The drive rod of a robot arm has an eye at each end with a matched pair of tapered roller bearings, mounted back to back. We need the piece that keeps the bearings in the eye and holds the seal on the open side.

From the eye's open face:
- The bore is 80 mm. The outer ring's edge is 13.5 mm deep. The rollers' cage and inner ring stand 4.5 mm out of it.
- The seal is 60 × 72 × 8 mm and runs on a 60 mm pin through the middle.
- Four M4 threads lie on a 94 mm circle.
- The fork's ear passes 10 mm in front of the face.

The rod's pull, up to 71 kN, is radial and stays in the bearings. Your piece sees only small side forces. Dust must stay out, as the grease lasts for life. Make 800 a year.

One turned ring can do both jobs. Its spigot reaches 13.5 mm into the eye and bears on the outer ring. It is 79.82 mm across, so it slips into the 80 mm bore. Inside it is relieved to 76 mm, which clears the cage. The relief ends 1.5 mm beyond the standing inner ring.

The seal presses into a 72 mm bore in the same piece, so it is true to the bearings.

The gap to the fork decides the rim. At 4 mm, plus 4 mm for the M4 heads, 2 mm are left to the ear. The rim is 106 mm across, to carry the four screws on their 94 mm circle.

The side forces are small, so plain C45 is ample. The ring is turned in two set-ups, drilled in a jig and painted.

The model, in CadQuery:

```python
"""Bearing retainer."""

import cadquery as cq

SPIGOT_PLAY = 0.18
LINK_BEARING_OUTER = 80
LINK_BEARING_WIDTH = 20
LINK_BEARING_CUP = 15.5  # cup: width of a tapered bearing's outer ring
PAIR_RING = 2
CAGE_ROOM = 4
LINK_PAIR = 2 * LINK_BEARING_WIDTH + PAIR_RING
LINK_STAND = LINK_BEARING_WIDTH - LINK_BEARING_CUP  # a cone stands so far out of its cup
LINK_SEAL_OUTER = 72
LINK_HALF = 30

d, rim = 106, 4
end = LINK_PAIR / 2 - LINK_STAND - LINK_HALF
chamfer = 0.5

seal_r = LINK_SEAL_OUTER / 2
cage_r = (LINK_BEARING_OUTER - CAGE_ROOM) / 2
spigot_r = (LINK_BEARING_OUTER - SPIGOT_PLAY) / 2

# A turned profile as points (radius, z), with its chamfers.
profile = [
    (seal_r, end + 6),
    (cage_r, end + 6),
    (cage_r, end),
    (spigot_r - chamfer, end),
    (spigot_r, end + chamfer),
    (spigot_r, 0),
    (d / 2, 0),
    (d / 2, rim - chamfer),
    (d / 2 - chamfer, rim),
    (seal_r + chamfer, rim),
    (seal_r, rim - chamfer),
]

result = (
    cq.Workplane("XZ")
    .polyline(profile)
    .close()
    .revolve(360, (0, 0), (0, 1))
    .faces(">Z")
    .workplane(origin=(0, 0, rim))
    .polarArray(94 / 2, 45, 360, 4)
    .hole(4.5)
)
```
